- Job: the visible rear half of a toy supercar, and the fixed side of its roof hinge.
- Datum: floor under the rear axle; x left, y rearward, z up, mm.
- Screwed from below to the chassis at (±35.5, −24), z 11.5, and (±33.6, 29.5), z 22.
- Roof hinge: axis along x at y −30, z 55.5, on two steel pins Ø2.5 × 7.2 fitted from outside. The roof's cheeks turn between x ±19.3 and ±22.5.
- Rear tyres: Ø34, x ±32 to ±45, axle at z 17.
- Wing: two Ø2 studs at (±40, 18), shoulders at z 48.
- Closed doors reach back to y −48.8 and in to x ±39.2.
- The front stays open for a figure that folds out and for the base cover that it stands on. The cover's shell reaches back to y −57.2; its two posts, x ±26.4 to ±30, rise to z 51.
- Lift bar: on the left only, it rises through the deck ahead of the hinge, x 22.7 to 26.4 with its pin's head, and comes back to y −36 there.
- Chassis tail: x ±30.6, its end sloping from y 32 at z 11.5 to y 36 at z 22; it stays uncovered behind.
- Loads: 50 N hand from above; up to 65 N on one hinge pin.
- 200,000 a year, indoor toy.

The shape is mostly skin, so I mould it in white ABS at 1.6 mm, open below. The flanks step in to about x 39 at the front, so that the doors close over them and lie flush.

Two lugs, 3.9 mm thick, stand outside the roof's cheeks with 0.3 mm between. The knurled pins press into these lugs and the roof turns on them. At 65 N a pin bears on 2.5 × 3.9 mm, about 7 MPa on average. But the roof loads its free end, so the mouth of the bore sees some 45 MPa, close to the yield of ABS; that is to be tested. Side cores in the mould make both bores.

The wheel arches rise to z 36.8, 2.8 mm over the tyre. Their sides lean 4°, because the mould's core runs out through them and would scrape on upright faces. Four bosses inside take tapping screws from below, so none shows. The wing's studs pass through pads 1.8 mm thick and are headed over by a hot punch from inside.

CAD program (CadQuery, mm):

```python
"""Rear body."""

import math
import cadquery as cq

WALL = 1.6
DRAFT = 1
RIB_DRAFT = 0.6
ROOT = 0.4
SHUT_OFF = 4  # the lean of a window's edge, where the mould's halves shut on each other
PILOT = 1.8
PILOT_MOUTH = 2.8
LONG_PILOT = 7.2
BOSS = 4.6
STOUT_PRESS = 2.47
STUD_HOLE = 2.2
STUD_PAD = 4.4
AXLE = (0, 17)
ROOF_HINGE = (-30, 55.5)
RIM_Z = 11.5
TAIL_Z = 22
BODY_SCREWS = [(35.5, -24, RIM_Z), (33.6, 29.5, TAIL_Z)]
REAR_ROWS = [(-73, [(0, 36), (24, 38), (33, 44.5), (37, 44), (41, 42), (44.2, 35)]),
             (-54, [(0, 43.5), (24, 44.5), (33.5, 45), (37.5, 43.5), (41.3, 41.5), (44.2, 35)]),
             (-42, [(0, 50.8), (25, 50.8), (35.5, 44.8), (38.8, 41.5), (42, 42), (44.2, 36)]),
             (-29, [(0, 53.6), (26, 53.4), (34.6, 47.6), (37.8, 44.4), (41.2, 45.8), (44.2, 39)]),
             (-12, [(0, 53.3), (26, 53), (32, 51), (35.5, 47.8), (39.4, 50.3), (44.1, 42)]),
             (6, [(0, 50), (24, 49.5), (30.5, 48.8), (34.2, 46.6), (39.2, 49.6), (44, 42)]),
             (24, [(0, 46.4), (24, 46), (30, 45.8), (33.6, 44.4), (39.2, 47.2), (43.4, 40)]),
             (43, [(0, 42.5), (23, 42), (28.5, 41.8), (32, 40.6), (37, 42), (41, 35)])]
REAR_SOFT, ARCH_R = [0, 0.2, 0, 0.15, 0.3, 0.45], 19.8
REAR_ENDS = [(46, -69.6, RIM_Z), (46, -67, 30), (46, -60, 45.5), (46, -50, 60), (46, 22, 60), (46, 38.4, RIM_Z), (46, 38, 30), (46, 29, 45.5),
             (20, 41, RIM_Z), (20, 40.6, 30), (20, 31.6, 45.5)]
DOOR_RECESS, DOOR_RECESS_X = [(-80, 19.3), (-56.4, 19.3), (-42, 42), (-40, 60), (-80, 60)], 39
PILLARS = [[(22, -56.5, 53.4), (31.8, -56, 53), (32.4, -37, 52.5), (22, -30, 52), (33.2, -61, 44.5), (22, -61, 44.5), (34, -31, 44.5)],
           [(22, -47.5, 56.6), (29.4, -47.5, 56.6), (22, -33, 54), (28.4, -33, 54), (32, -48.5, 51), (22, -48.5, 51), (32.4, -22, 49.5), (22, -20, 51)]]
BLISTER = [(41.4, -26, 45.8), (40, -26, 46.4), (41.4, -16, 48), (39, -16, 49.6), (41.2, -9, 48.4), (39, -9, 50.2)]
SILL_TAB = [(45.1, -24.4, 17), (45.1, -21.4, 17), (43.6, -24.4, 17.8), (43.6, -21.4, 17.8)]
HINGE_LUG_X, HINGE_LUG_R, CHEEK_X = (22.8, 26.7), 5.4, (19.3, 22.5)
WING_FOOT = (40, 18, 48)
WING_STUDS = [((side * WING_FOOT[0], WING_FOOT[1]), "z", WING_FOOT[2] + 0.5, WING_FOOT[2] - 1.8) for side in (1, -1)]


def spot(u, v, along, at):
    """The point (u, v) of a view along an axis: (y, z) along x, (x, z) along y, (x, y) along z."""
    return cq.Vector(*{"x": (at, u, v), "y": (u, at, v), "z": (u, v, at)}[along])


def oblong(u0, u1, v0, v1, radius=0):
    return [(u, v, radius) for u, v in ((u0, v0), (u1, v0), (u1, v1), (u0, v1))]


def whole(half):
    """An outline or a set of corners with its mirror image in x."""
    return [*half, *((-p[0], *p[1:]) for p in reversed(half) if p[0])]


def pair(*solids):
    return [*solids, *(solid.mirror("YZ") for solid in solids)]


def corners(outline):
    """Each corner (u, v) or (u, v, radius) with the ways in and out of it, and how far it turns, outward corners positive."""
    points = [complex(*p[:2]) for p in outline]
    hand = math.copysign(1, sum((a.conjugate() * b).imag for a, b in zip(points, points[1:] + points[:1])))
    for k, here in enumerate(points):
        come, go = here - points[k - 1], points[(k + 1) % len(points)] - here
        bend = go / come
        yield here, come / abs(come), go / abs(go), math.atan2(bend.imag, bend.real) * hand, hand, (*outline[k], 0)[2]


def grown(outline, by):
    """The outline moved outward; by may give a figure for each corner."""
    out = []
    for k, (here, come, go, turn, hand, radius) in enumerate(corners(outline)):
        step = by[k] if isinstance(by, list) else by
        here += -1j * hand * (come + go) / abs(come + go) * step / math.cos(turn / 2)
        out.append((here.real, here.imag, radius and max(radius + step * math.copysign(1, turn), 0.2)))
    return out


def rim_of(outline, along, at):
    """The outline as a wire of lines and arcs."""
    place, runs = lambda p: spot(p.real, p.imag, along, at), []
    for here, come, go, turn, _, radius in corners(outline):
        back = radius * math.tan(abs(turn) / 2)
        runs.append([here - come * back, here + (go - come) / abs(go - come) * radius * (1 / math.cos(turn / 2) - 1), here + go * back] if radius else [here])
    edges = []
    for run, following in zip(runs, runs[1:] + runs[:1]):
        if len(run) > 1:
            edges.append(cq.Edge.makeThreePointArc(*map(place, run)))
        edges.append(cq.Edge.makeLine(place(run[-1]), place(following[0])))
    return cq.Wire.assembleEdges(edges)


def prism(outline, along, start, end, draft=0):
    """An extrusion that narrows by its draft from start to end."""
    if not draft:
        return cq.Solid.extrudeLinear(cq.Face.makeFromWires(rim_of(outline, along, start)), spot(0, 0, along, end - start))
    return cq.Solid.makeLoft([rim_of(outline, along, start), rim_of(grown(outline, -abs(end - start) * math.tan(math.radians(draft))), along, end)], True)


def post(at, d, along, start, end, draft=0):
    """A round post or hole of diameter d at start, which narrows by its draft toward end."""
    foot, way, long = spot(*at[:2], along, start), spot(0, 0, along, end - start), abs(end - start)
    if not draft:
        return cq.Solid.makeCylinder(d / 2, long, foot, way)
    return cq.Solid.makeCone(d / 2, d / 2 - long * math.tan(math.radians(draft)), long, foot, way)


def pilot(at, along, start, deep):
    """A tapping screw's hole, straight at the mouth and drafted further in; deep is signed."""
    mouth = start + math.copysign(PILOT_MOUTH, deep)
    return post(at, PILOT, along, start, mouth).fuse(post(at, PILOT, along, mouth, start + deep, DRAFT))


def ring_of(points, normal):
    """The outermost of some points in a plane, in order round the normal."""
    start = max(points, key=lambda p: (p - points[0]).Length)
    ring = [start]
    while True:
        here = ring[-1]
        others = [p for p in points if p is not here]
        best = others[0]
        for p in others[1:]:
            turn = (best - here).cross(p - here).dot(normal)
            if turn < -1e-6 or (turn < 1e-6 and (p - here).Length > (best - here).Length):
                best = p
        if best is start:
            return ring
        ring.append(best)


def facets(points):
    """The faceted body that the corners span."""
    points = [cq.Vector(p) for p in points]
    count, faces, seen = len(points), [], set()
    for i in range(count):
        for j in range(i + 1, count):
            for k in range(j + 1, count):
                normal = (points[j] - points[i]).cross(points[k] - points[i])
                if normal.Length < 1e-6:
                    continue
                normal = normal.normalized()
                heights = [(p - points[i]).dot(normal) for p in points]
                if min(heights) > -1e-6:
                    normal, heights = normal * -1, [-h for h in heights]
                if max(heights) > 1e-6:
                    continue  # corners lie on both sides of this plane
                level = frozenset(n for n, h in enumerate(heights) if h > -1e-6)
                if level not in seen:
                    seen.add(level)
                    ring = ring_of([points[n] for n in sorted(level)], normal)
                    faces.append(cq.Face.makeFromWires(cq.Wire.makePolygon(ring, close=True)))
    return cq.Solid.makeSolid(cq.Shell.makeShell(faces))


def relief(points, along, base):
    """A faceted boss with these corners, whose flanks run down to the base with draft."""
    k = "xyz".index(along)
    flat = [complex(*(v for i, v in enumerate(p) if i != k)) for p in points]
    middle = sum(flat) / len(flat)
    turns = [complex(math.cos(math.radians(a)), math.sin(math.radians(a))) for a in range(0, 360, 5)]
    reach = min(max(((p - middle) * turn).real for p in flat) for turn in turns)
    apex = spot(middle.real, middle.imag, along, base + math.copysign(reach / math.tan(math.radians(DRAFT * 0.8)) + max(abs(p[k] - base) for p in points), points[0][k] - base))
    top = apex.toTuple()[k]
    return facets([*points, *(apex + (cq.Vector(p) - apex) * ((base - top) / (p[k] - top)) for p in points)])


def cored(body, wall, mouth):
    """The room inside a faceted body that is open toward mouth."""
    room = body
    for face in body.Faces() if wall else []:
        normal = face.normalAt().normalized()
        if normal.dot(cq.Vector(mouth)) < 0.999:
            skin = cq.Workplane(cq.Plane(origin=face.Center() - normal * wall, normal=normal)).rect(300, 300).extrude(300)
            room = room.cut(skin.val())
    return room.Solids()[0]


def fin(outline, x0, x1, root, way=(0, 1)):
    """A plate with this (y, z) outline, from x0 to x1 at the point root, that thins with draft in the direction way."""
    along, lean = cq.Vector(0, *way).normalized(), math.tan(math.radians(RIB_DRAFT))
    heights = [(cq.Vector(0, *p[:2]) - cq.Vector(0, *root)).dot(along) for p in outline]
    wedge = [cq.Vector(x + side * lean * h, *root) + along * h + along.cross(cq.Vector(wide, 0, 0))
             for x, side in ((x0, 1), (x1, -1)) for h in (min(heights) - 1, max(heights) + 1) for wide in (-80, 80)]
    return prism(outline, "x", x0 - 1, x1 + 1).intersect(facets(wedge)).Solids()[0]


def stations(rows, count):
    """Rows at even steps, on curves that pass through the given ones and never overshoot them."""
    ys, flat = [row[0] for row in rows], [[v for p in row[1] for v in p] for row in rows]
    rates = [[(v - u) / (y1 - y0) for u, v in zip(a, b)] for a, b, y0, y1 in zip(flat, flat[1:], ys, ys[1:])]
    slopes = [rates[0], *([2 * p * q / (p + q) if p * q > 0 else 0 for p, q in zip(a, b)] for a, b in zip(rates, rates[1:])), rates[-1]]
    for i in range(count):
        y = ys[0] + (ys[-1] - ys[0]) * i / (count - 1)
        k = max(n for n in range(len(rows) - 1) if ys[n] <= y + 1e-9)
        h, t = ys[k + 1] - ys[k], (y - ys[k]) / (ys[k + 1] - ys[k])
        row = [(1 + 2 * t) * (1 - t) ** 2 * a + t * (1 - t) ** 2 * h * p + t * t * (3 - 2 * t) * b + t * t * (t - 1) * h * q for a, b, p, q in zip(flat[k], flat[k + 1], slopes[k], slopes[k + 1])]
        yield y, list(zip(row[::2], row[1::2]))


def flowing(sections, soft):
    """A smooth loft along y through sections of corners, each creased (0) or blended over that share of its sides."""
    wires = []
    for y, outline in sections:
        points = [spot(*p[:2], "y", y) for p in outline]
        runs = [[p + (points[k - 1] - p) * s, p, p + (points[(k + 1) % len(points)] - p) * s] if s else [p] for k, (p, s) in enumerate(zip(points, soft))]
        wires.append(cq.Wire.assembleEdges([edge for run, following in zip(runs, runs[1:] + runs[:1])
                                            for edge in ([cq.Edge.makeBezier(run)] if len(run) > 1 else []) + [cq.Edge.makeLine(run[-1], following[0])]]))
    return cq.Solid.makeLoft(wires)


def bodywork(rows, soft, floor, wall=0.0, count=11):
    """A symmetric body through half sections, whose flanks run down to the floor; with wall, the room under that skin."""
    sections = [(y, whole([*half, (half[-1][0] + (half[-1][1] - floor) * math.tan(math.radians(DRAFT * 1.2)), floor)])) for y, half in stations(rows, count)]
    rooms = []
    for k, (y, outline) in enumerate(sections):
        (y0, before), (y1, after) = sections[max(k - 1, 0)], sections[min(k + 1, count - 1)]
        outward = [(complex(*q[:2]) - complex(*p)) / abs(complex(*q[:2]) - complex(*p)) for p, q in zip(outline, grown(outline, 1))]
        steep = [((complex(*b) - complex(*a)) / out).real / (y1 - y0) for a, b, out in zip(before, after, outward)]
        rooms.append((y, [(x, floor - wall if p[1] == floor else z) for p, (x, z, _) in zip(outline, grown(outline, [-wall * math.hypot(1, s) for s in steep]))]))
    return flowing(rooms, [*soft, 0, 0, *soft[:0:-1]])


def inside_corners(body, x=None, y=None, z=None, sharper=60, room=False):
    """The body's sharp inside corners that lie wholly at a level, or between two, of each axis that is given; of a room, the edges that would leave such corners."""
    spans = [(-math.inf, math.inf) if span is None else sorted(span) if isinstance(span, tuple) else (span, span) for span in (x, y, z)]
    within = lambda point: all(low - 0.01 < v < high + 0.01 for v, (low, high) in zip(point.toTuple(), spans))
    found = []
    for edge in body.Edges():
        if not all(within(edge.positionAt(t)) for t in (0, 0.25, 0.5, 0.75, 1)):
            continue
        sides = [face for face in body.Faces() if any(edge.isSame(other) for other in face.Edges())]
        if len(sides) != 2:
            continue
        middle = edge.positionAt(0.5)
        first, second = (face.normalAt(middle).normalized() for face in sides)
        if math.degrees(first.getAngle(second)) > sharper:
            # behind one face and before the other there is material only at an inside corner
            probe = middle + (first - second).normalized() * 0.01
            if body.isInside(probe) != room:
                found.append(edge)
    return found


def paired_corners(body, x, **where):
    """The inside corners between two distances from the middle, left and right."""
    return [edge for side in (1, -1) for edge in inside_corners(body, x=(side * x[0], side * x[1]), **where)]


DOWN = (0, 0, -1)


def rear_form(wall=0.0):
    recess = prism(grown(DOOR_RECESS, wall), "x", 20, 60).intersect(
        prism([(DOOR_RECESS_X + 0.4 - wall, 0), (DOOR_RECESS_X - 0.6 - wall, 70), (70, 70), (70, 0)], "y", -90, 0))
    body = bodywork(REAR_ROWS, REAR_SOFT, RIM_Z - 1, wall, 13).intersect(cored(facets(whole(REAR_ENDS)), wall, DOWN)).clean()
    return body.cut(*pair(recess)).fuse(*pair(*(cored(relief(block, "z", 30), wall, DOWN) for block in PILLARS)))


REAR_TAIL = [(29.5, 0), (32, RIM_Z), (36.4, TAIL_Z + 1), (60, TAIL_Z + 1), (60, 0)]
REAR_FRONT = [(CHEEK_X[0] - 0.5, -53.6), (CHEEK_X[0] - 0.5, -23.5), (HINGE_LUG_X[0], -23.5), (HINGE_LUG_X[0], -35.6), (HINGE_LUG_X[1] + 0.2, -35.6), (HINGE_LUG_X[1] + 0.2, -56.6),
              (30.8, -56.6), (35.6, -61.5), (36.2, -90)]


def rear_outside():
    hinge_y, hinge_z = ROOF_HINGE
    lug = [(hinge_y - HINGE_LUG_R, 51.4), (hinge_y - HINGE_LUG_R + 0.2, hinge_z + 6.2, 5), (hinge_y + HINGE_LUG_R, hinge_z + 6.2, 5), (hinge_y + HINGE_LUG_R + 1.5, 51.4)]
    body = rear_form().clean()
    body = body.fillet(ROOT, paired_corners(body, (DOOR_RECESS_X - 1, DOOR_RECESS_X + 1), y=(DOOR_RECESS[1][0], -40), z=(DOOR_RECESS[1][1], 45))).clean()
    # a blister on each fender, a tab ahead of each wheel, a rib in each door's recess, the sills, the wing's feet
    body = body.fuse(*pair(relief(BLISTER, "z", 42), relief(SILL_TAB, "z", RIM_Z))).clean()
    body = body.fuse(*pair(relief([(39.7, -60.5, 41), (39.7, -66, 30), (40.3, -63.5, 30), (39.8, -58, 37), (37.6, -60, 42), (37.6, -66, 30)], "z", 18),
                           relief([(45.2, -66, 13), (45.2, -28, 13), (44, -68.4, 15.4), (44, -24, 15.4)], "z", RIM_Z),
                           post(WING_FOOT, STUD_PAD + 1.8, "z", 38, WING_FOOT[2], DRAFT))).clean()
    body = body.cut(prism(grown(whole(REAR_FRONT), -0.5), "z", 10, 70, -RIB_DRAFT), *pair(prism(oblong(40.5, 43, -72, -68.8), "z", 14, 25, -DRAFT))).clean()
    body = body.fuse(*pair(fin(lug, *HINGE_LUG_X, (hinge_y, 52)))).clean()
    return body.cut(*pair(post(WING_FOOT, STUD_HOLE, "z", WING_STUDS[0][3] - 0.5, 60), prism(oblong(38, 42, 12.6, 23), "z", WING_FOOT[2], 52))).clean()


def rear_inside():
    """The room round the four screw bosses, the wheel arches, the gap for the chassis's tail and the seats of the wing's studs."""
    crown, lean = AXLE[1] + ARCH_R, math.tan(math.radians(SHUT_OFF))
    arch = whole([(ARCH_R + (AXLE[1] + 5) * lean, 0), (ARCH_R - (ARCH_R - 5) * lean, crown, ARCH_R - 0.4)])  # its sides lean for the mould
    room = rear_form(WALL).Solids()[0]
    room = room.fillet(ROOT, [*paired_corners(room, (33, 44), y=(-70, -41), room=True), *paired_corners(room, (39, 42), y=(30, 40), z=(TAIL_Z, 42), room=True)])
    room = room.cut(*(post(at, BOSS - 0.5, "z", at[2], 52, -RIB_DRAFT) for at in whole(BODY_SCREWS)))
    return [*room.Solids(), *pair(prism(arch, "x", 36, 60)), prism(REAR_TAIL, "x", -60, 60), *(pilot(at, "z", at[2], LONG_PILOT) for at in whole(BODY_SCREWS)),
            *(post(at, STUD_PAD - 0.3, "z", 36, seat, RIB_DRAFT) for at, _, _, seat in WING_STUDS)]


body = rear_outside().cut(*rear_inside()).clean()
body = body.cut(post(ROOF_HINGE, STOUT_PRESS, "x", -HINGE_LUG_X[1] - 0.1, HINGE_LUG_X[1] + 0.1)).clean()

result = cq.Workplane(obj=body)
```
